- Left half of the hard core in a toy puppy's nodding head. The right half meets it at the middle plane.
- Datum: neck axis; y rearward, z up, mm.
- The halves clamp a neck lever between them, 3 mm thick, with Ø5.2 holes at (-3, 24) and (-6, 49). Flanges round the holes make it 8 mm wide there, and leave a boss room of 9 mm across at the lower hole and 8.6 mm at the upper. From the middle of the lower hole down, the lever is 18 mm wide, with the same room for the boss, and passes out below.
- The body's top lies at z 8 and is flat from y -14 to 21. The head tilts up to 9.5° each way.
- The plush head round it, leaving out the muzzle, is 100 mm wide, reaches from y -57 to 42 and up to z 97. Soft filling belongs between, at least 5 mm at crown and sides.
- A touch pad of 22 × 24 mm lies on the crown at y -7; its lead runs down inside to the neck.
- A liner is glued under the core.
- A pat puts 20 N on the crown. The head hangs ahead of its axis, so every gram counts.
- 100,000 a year.

Weight decides this piece: it should fill the head and be nearly all air. It is an ABS moulding with a wall of 1.1 mm, 41.5 mm deep from the split, and follows the plush under about 7 mm of filling at crown and sides. At the rear corners less than 3 mm is left, and toward their top under 0.5 mm, so the hard core can be felt there. The brow's upper corners have under 3 mm too. So the 5 mm is missed where crown and sides turn to brow and nape: there the shell must be drawn in, outside and inside alike, until 5 mm is left, which takes about 5 mm at the worst spot.

The floor lies at z 16. At 9.5 degrees it dips 3.5 mm over the rear of the body's flat top, so it stays clear. A large window opens the floor for lever and lead, and leaves a flange that the liner is glued to. A small slot at the crown lets the pad's lead in.

Two bosses end 1.5 mm from the split and clamp the lever. Their 5 mm spigots pass through its holes into the other half, so sideways pushes don't rest on the screws. A 1.1 mm rib from brow to nape runs through each boss and spreads the load into the thin wall. Both windows lie at the rim with edges leaning 4 degrees, so no side core is needed.

The model, in CadQuery:

```python
"""Left skull, in side view: x runs rearward, y up, and z from the split to the puppy's left. The neck axis lies at x 0, y 103."""

import math
import cadquery as cq

DRAFT = 1
LEAST = 0.7
RIB = 1.1
LEAD = 0.5
CORNER, ROOT = 0.6, 0.4  # radii of the inside corners: between walls, and at the roots of ribs and bosses
SHUT_OFF = 4  # degrees: a window's edges lean so far, because the mould's halves shut on each other there
PILOT = 1.75  # holes for the 2.2 tapping screws
SKULL, SKULL_R = ((-11, 136), (6, 136), (3, 162), (-17, 162)), 30  # cut off flat at its floor
SKULL_HALF, SKULL_EDGE, SKULL_WALL, SKULL_FLOOR, SKULL_TOP = 41.5, 28, 1.1, 119, 192
SKULL_SCREWS = ((-3, 127), (-6, 152))
FLOOR_WINDOW = (58, 33, 20)
BOSS_D, SPIGOT_D, WELL_D = 7.6, 5, 5.2
PAD_L = 24
CROWN_PAD_Y = -7
LEVER_T = 3


def lean(high, draft):
    """How far a wall with draft moves sideways over its height."""
    return high * math.tan(math.radians(draft))


def peg(at, d, z0, z1, draft):
    """A round boss or hole that is d across at z0. It narrows on the way to z1, or widens if the draft is negative."""
    high = abs(z1 - z0)
    cone = cq.Solid.makeCone(
        d / 2, d / 2 - lean(high, draft), high, cq.Vector(at[0], at[1], z0), cq.Vector(0, 0, z1 - z0)
    )
    return cq.Workplane(obj=cone)


def tub(half, edge, inset):
    return (
        cq.Workplane("XY")
        .polyline(SKULL)
        .close()
        .offset2D(SKULL_R - inset)
        .extrude(half - inset, taper=DRAFT)
        .faces(">Z")
        .edges()
        .fillet(edge - inset)
    )


def skull_form(inset):
    """It follows the head under about 7 mm of fibre. Its floor is a little thicker than its wall."""
    floor, high = SKULL_FLOOR + 1.3 * inset, SKULL_HALF + 1
    above_floor = (
        cq.Workplane("YZ")
        .polyline([(floor, 0), (SKULL_TOP + 10, 0), (SKULL_TOP + 10, high), (floor + lean(high, LEAST), high)])
        .close()
        .extrude(60, both=True)
    )
    return tub(SKULL_HALF, SKULL_EDGE, inset).intersect(above_floor)


def rib(y, foot):
    """It runs from brow to nape, and is thinnest at its foot."""
    thin = RIB / 2
    thick = thin + lean(SKULL_HALF - foot, LEAST)
    return (
        cq.Workplane("YZ")
        .polyline([(y - thin, foot), (y + thin, foot), (y + thick, SKULL_HALF), (y - thick, SKULL_HALF)])
        .close()
        .extrude(60, both=True)
    )


def screw_seat(skull, at, face, across):
    """In a boss. The left one has a spigot that reaches across into the right one's socket."""
    tip = -across - 1
    return (
        skull.cut(peg(at, WELL_D, 9, SKULL_HALF + 1, -DRAFT))
        .union(peg(at, SPIGOT_D, face, tip + LEAD, LEAST))
        .union(peg(at, SPIGOT_D - 0.2, tip + LEAD, tip, 45))
        .cut(peg(at, PILOT, tip, 7.6 - across, LEAST))
    )


def crown_slot():
    """The touch pad's lead goes in behind the pad."""
    edge, high = CROWN_PAD_Y + PAD_L / 2, 1.5
    wider = lean(high, SHUT_OFF)
    return (
        cq.Workplane("XZ", origin=(0, SKULL_TOP - 3.5, 0))
        .polyline([(edge - wider, 0), (edge + 6 + wider, 0), (edge + 6, high), (edge, high)])
        .close()
        .extrude(-5.5)
    )


def floor_window():
    """It opens the skull's floor, and widens toward the rim."""
    wide, high, r = FLOOR_WINDOW
    top = wide / 2 - lean(high, SHUT_OFF)
    return (
        cq.Workplane("XZ", origin=((SKULL[0][0] + SKULL[1][0]) / 2, SKULL_FLOOR - 3, 0))
        .polyline([(-wide / 2, 0), (wide / 2, 0), (top, high), (-top, high)])
        .close()
        .extrude(-6)
        .edges("|Y")
        .edges(">Z")
        .fillet(r)
    )


def skull_half():
    core = skull_form(SKULL_WALL / 2)
    room = skull_form(SKULL_WALL).faces("<Y").edges("not <Z").fillet(CORNER)
    skull = skull_form(0).cut(room)
    foot = SKULL_HALF - 11

    for x, y in SKULL_SCREWS:
        root = cq.selectors.BoxSelector((x - 5, y - 5, foot), (x + 5, y + 5, SKULL_HALF - 0.5), boundingbox=True)
        boss = peg((x, y), BOSS_D, LEVER_T / 2, SKULL_HALF, -DRAFT).intersect(core)
        skull = skull.union(boss).edges(root).fillet(CORNER)

    for _, y in SKULL_SCREWS:  # a rib from brow to nape through each boss
        root = cq.selectors.BoxSelector((-60, y - 1, foot - 0.1), (60, y + 1, SKULL_HALF - 0.5), boundingbox=True)
        skull = (
            skull.union(rib(y, foot).intersect(core))
            .edges(root)
            .filter(lambda e: e.Center().z > foot + 0.01 or e.Length() < 2 * RIB)  # not the long edges of its foot
            .fillet(ROOT)
        )

    for at in SKULL_SCREWS:
        skull = screw_seat(skull, at, LEVER_T / 2, LEVER_T / 2)
    return skull.cut(floor_window()).cut(crown_slot())


result = skull_half()
```
